A mowing robot's cutting height is set by an M10 screw, which turns in a carrier that rests on a bracket and slides 15.8 mm up when a hump lifts the deck. Measured from the resting face and the screw's axis, two guide pillars stand at x +2, y ±29 mm, 14.9 mm across at the face and tapering to 13.6 mm at 63 mm up. A 20 mm washer and an M10 lock nut hold the screw from above, up to 16.4 mm high; a thin nut and an O-ring turn against the underside. A barrel nut, 16 x 35 mm along x, climbs the screw inside a yoke with a window 28 mm wide in x and 25 mm in y, and must stop with its axis 25.4 mm up. Allow for 80 N of deck load, 2 N m at the knob, wet grass, and 30,000 a year.

Sliding freely matters most, since a carrier that jams would leave the deck hanging. Two sleeves, 16 mm long, run on the pillars with 0.3 mm of play at rest. Their bores taper like the pillars, so the play only grows on the way up.

The hard case is the knob turned against the lower stop. With ordinary thread friction, 2 N m gives about 1 kN. Two saddles take it, 2.8 mm thick and hollowed to the barrel nut's 16 mm. Their draft leaves them 2.5 mm thick under the nut, so they bear at roughly 17 MPa, which glass-filled nylon stands. They rise inside the yoke's window, either side of the lock nut.

The plate is 3 mm thick, with a rib from sleeve to sleeve and a raised ring round the washer. The screw's hole is 10.25 mm. Everything points up or down, so a two-plate injection mould makes it without slides.

The model, in CadQuery:

```python
"""Screw carrier. Carries the height screw and only rests on the bracket: when the deck meets a hump, it slides up the pillars. Two saddles stop the barrel nut at the lowest cut.
Drawn where it sits in the mower: the resting face lies at z = 100, and the screw's axis at x = -122, y = 138."""

import math
import cadquery as cq

def tan(degrees):
    return math.tan(math.radians(degrees))


DRAFT = 0.6
PILLAR = 13.6
FLOOR = 3
MID_CUT = 37.5
CUT_RANGE = (15, 60)
LINK = 100
LINK_Y = 105
LINK_Z = (95, 133)
SCREW_AT = (-122, 138)
BARREL = (16, 35)
SCREW_ARM = SCREW_AT[1] - LINK_Y
YOKE_WINDOW = 14
LINK_SWING = math.degrees(math.asin((CUT_RANGE[1] - MID_CUT) / LINK))
NUT_ENDS = [LINK_Z[1] + SCREW_ARM * tan(angle) for angle in (-LINK_SWING, LINK_SWING)]
CARRIER_Z, BRACKET_SCREWS, BRACKET_TOP = 100, [(-120, 109), (-120, 167)], 163
SLEEVE_LENGTH, SLEEVE_WALL, SLEEVE_PLAY = 16, 2.6, 0.3  # the carrier's sleeves run on the bracket's pillars


(x, near), (_, far) = BRACKET_SCREWS
(screw, y), top, end = SCREW_AT, CARRIER_Z + FLOOR, CARRIER_Z + SLEEVE_LENGTH
bore = PILLAR + 2 * (BRACKET_TOP - CARRIER_Z) * tan(DRAFT) + SLEEVE_PLAY
floor = cq.Workplane("XY", origin=(0, 0, CARRIER_Z))
deck = cq.Workplane("XY", origin=(0, 0, top))

barrel = cq.Workplane("YZ", origin=(screw, y, NUT_ENDS[0])).circle(BARREL[0] / 2).extrude(BARREL[1], both=True)
saddles = (
    deck.pushPoints([(screw + YOKE_WINDOW - 1.8, y), (screw - YOKE_WINDOW + 1.8, y)])
    .rect(2.8, 12)
    .extrude(NUT_ENDS[0] - BARREL[0] / 2 + 3.5 - top, taper=DRAFT)
    .cut(barrel)
)

plate = (
    floor.polyline([(x + 11, near - 11), (x + 16, y), (x + 11, far + 11), (x - 11, far + 11), (x - 20, y), (x - 11, near - 11)])
    .close()
    .extrude(FLOOR)
    .edges("|Z and (<Y or >Y)").fillet(10)
    .edges("|Z and (<X or >X)").fillet(60)
)
sleeves = deck.pushPoints(BRACKET_SCREWS).circle(bore / 2 + SLEEVE_WALL).extrude(end - top, taper=DRAFT)
rib = deck.center(x, (near + far) / 2).rect(3, far - near).extrude(4, taper=DRAFT)
collar = deck.center(screw, y).circle(27 / 2).extrude(4, taper=1)

carrier = (
    plate.union(sleeves)
    .union(rib)
    .union(collar)
    .cut(deck.center(screw, y).circle(22 / 2).extrude(4, taper=-1))
    .cut(floor.center(screw, y).circle(10.25 / 2).extrude(FLOOR))
    .cut(floor.pushPoints(BRACKET_SCREWS).circle(bore / 2).extrude(SLEEVE_LENGTH, taper=DRAFT))
    .union(saddles)
)

result = carrier
```
